This lever is the left one of a pair that lifts a 13 kg lid by hand. We build 12 a year.

Measure from the lower pivot's axis. The lid's pivot is 33 away, on a line 36° above the horizontal when shut; the lever swings 74° from there. Both pivots take plastic bushes, seat 10 H7 and 5.3 long, with flanges 15 x 2, on shoulder screws with shoulders 8 in diameter and 8 long, and heads 12 x 2.5. The lower screw stands on a side plate outside, the upper on the lid inside; those faces are 12.7 apart. Raised, the lever leans on a stop face 8.5 above the pivot line, about 10 to 14 along it.

A 25 mm bar joins both levers at their far ends, held by two M5 screws 13 apart in each. Its centre must stay within 145 of the pivot. An M8 latch plunger sits 55 along the line and 6.5 above it. The hand should need under 50 N, but may heave with 250.

Hand force sets the length. With the bar at 118, lifting 127 N takes 127 x 33 x cos 36°/118 = 29 N, and the bar stays inside the 145 limit.

The lever is milled from 8 mm 6061-T6 plate, which leaves 2.35 each side in the 12.7 gap for the 2 mm bush flanges. Recesses 2.7 deep take all but 0.15 of the screw heads, from inside at the lower eye and from outside at the upper.

The foot is 17 wide, so that its flank meets the stop; beyond it the lever widens to 25, which matches the bar and gives the plunger's thread room. The worst case is one lever taking the whole 250 N against its stop: 250 x 104 mm on a 17 x 8 section gives about 67 MPa, against a yield of 240. Beside the plunger hole, the 15 mm strip alone would see 52 MPa.

The M8 thread runs through the full thickness.

CAD program (CadQuery, mm):

```python
"""Left lever."""

import cadquery as cq

CLEAR = {2: 2.4, 3: 3.4, 4: 4.5, 5: 5.5, 6: 6.6, 8: 9}
CRANK = 33
LINK_W, LINK_T = 17, 8
LEVER_W, LEVER_L = 25, 118
LEVER_NECK, LEVER_BLEND = 16, 10  # the lever's narrow lower end
BAR_SCREW_PITCH = 13
PIVOT_BUSH = {"seat": 10, "bore": 8.2, "recess": 13}  # the bore closes by 0.1 as the bush is pressed in
BUSH_L = 5.3
LATCH_AT = (55, 6.5)
PLUNGER_THREAD = 8

SHOULDER = CRANK - LINK_W / 2

lever = (
    cq.Workplane("XY")
    .workplane(offset=-LINK_T / 2)
    .moveTo(0, LINK_W / 2)
    .lineTo(LEVER_NECK, LINK_W / 2)
    .lineTo(SHOULDER, LEVER_W / 2)
    .lineTo(LEVER_L, LEVER_W / 2)
    .threePointArc((LEVER_L + LEVER_W / 2, 0), (LEVER_L, -LEVER_W / 2))
    .lineTo(SHOULDER, -LEVER_W / 2)
    .lineTo(LEVER_NECK, -LINK_W / 2)
    .lineTo(0, -LINK_W / 2)
    .threePointArc((-LINK_W / 2, 0), (0, LINK_W / 2))
    .close()
    .extrude(LINK_T)
    .edges("|Z")
    .edges(cq.selectors.BoxSelector((LEVER_NECK - 1, -LEVER_W, -LINK_T), (SHOULDER + 1, LEVER_W, LINK_T)))
    .fillet(LEVER_BLEND)
)

# Two bush seats: the lower screw's head is sunk from inside, the upper one's from outside.
lever = (
    lever.faces("<Z")
    .workplane(origin=(0, 0, 0))
    .pushPoints([(0, 0)])
    .cboreHole(PIVOT_BUSH["seat"], PIVOT_BUSH["recess"], LINK_T - BUSH_L)
    .faces(">Z")
    .workplane(origin=(0, 0, 0))
    .pushPoints([(CRANK, 0)])
    .cboreHole(PIVOT_BUSH["seat"], PIVOT_BUSH["recess"], LINK_T - BUSH_L)
)

lever = (
    lever.faces(">Z")
    .workplane(origin=(LEVER_L, 0, 0))
    .rarray(BAR_SCREW_PITCH, 1, 2, 1)
    .hole(CLEAR[5])
)

# Either lever takes the M8 plunger
lever = (
    lever.faces(">Z")
    .workplane(origin=(0, 0, 0))
    .pushPoints([LATCH_AT])
    .hole(PLUNGER_THREAD)
)

result = lever
```
